For a wall-hung control cabinet beside a welding table, design the piece that makes floor, front and roof. The back and sides already exist as a U of 1.5 mm sheet, 555 wide outside, 712 high and 213.5 deep from the wall, with its front corners rounded by 1.5. The door is 485 wide and 642 high, centred, and lies flush with the front; it must swing without touching. Behind the opening's edges, angles with 20 mm legs are welded on to carry a gasket. One cable enters from below through an M16 gland, 190 mm right of the cabinet's middle and 130 from the wall. Sparks and dust fall from above. Yearly need: 150.

Falling sparks settle the layout: roof and front are one sheet, so no joint lies along the upper front edge. The floor is bent from the same sheet. This U crosses the existing one, and together they close the box with seams only along plain edges.

It is 1.5 mm DC01 with an inside radius of 1.5, which matches the sides' rounded corners. Outside it measures 715 high, which holds the 712 sides between two thicknesses, and 215 deep, which covers their ends. Its width is the full 555.

The opening is 490 x 647, or 2.5 mm round the door. A frame of 32.5 mm at the sides and 34 above and below remains, wide enough to weld the gasket's angles behind it. A 16.4 hole in the floor takes the gland. Laser and brake make it all without dies.

The model, in build123d:

```python
"""Cabinet front."""

from build123d import *

CABINET_W = 555
CABINET_H = 715
CABINET_D = 215
SHEET = 1.5
SHEET_R = 1.5
DOOR_W = 485
DOOR_H = 642
DOOR_GAP = 2.5
GLAND_AT, GLAND_HOLE = (190, 130), 16.4  # in the floor: x, distance from the wall
OPENING_W, OPENING_H = DOOR_W + 2 * DOOR_GAP, DOOR_H + 2 * DOOR_GAP
DOWN = (Align.CENTER, Align.CENTER, Align.MAX)
FRONT_LINE = [(s * (CABINET_H - SHEET) / 2, z) for s, z in ((-1, 0), (-1, CABINET_D - SHEET / 2), (1, CABINET_D - SHEET / 2), (1, 0))]


def bent_section(line, t, radii, plane=Plane.XZ):
    """The section of a plate that is bent along a middle line."""
    with BuildLine(mode=Mode.PRIVATE) as middle:
        FilletPolyline(*line, radius=[r + t / 2 for r in radii])
    with BuildSketch(plane, mode=Mode.PRIVATE) as section:
        for edge in middle.edges():
            ends = [edge @ k + (edge % k).cross(Vector(0, 0, side * t / 2)) for side in (1, -1) for k in (0, 0.5, 1)]
            with BuildLine():
                for a, b, c in (ends[:3], ends[3:]):
                    Line(a, c) if edge.geom_type == GeomType.LINE else ThreePointArc(a, b, c)
                Line(ends[0], ends[3])
                Line(ends[2], ends[5])
            make_face()
    return section.sketch


with BuildPart() as front:
    extrude(bent_section(FRONT_LINE, SHEET, [SHEET_R] * 2, Plane.YZ), amount=CABINET_W / 2, both=True)
    with BuildSketch(Plane.XY.offset(CABINET_D)):
        RectangleRounded(OPENING_W, OPENING_H, SHEET)
    extrude(amount=-SHEET, mode=Mode.SUBTRACT)
    with Locations(Location((GLAND_AT[0], -CABINET_H / 2, GLAND_AT[1]), (90, 0, 0))):
        Cylinder(GLAND_HOLE / 2, SHEET, align=DOWN, mode=Mode.SUBTRACT)

result = front.part
```
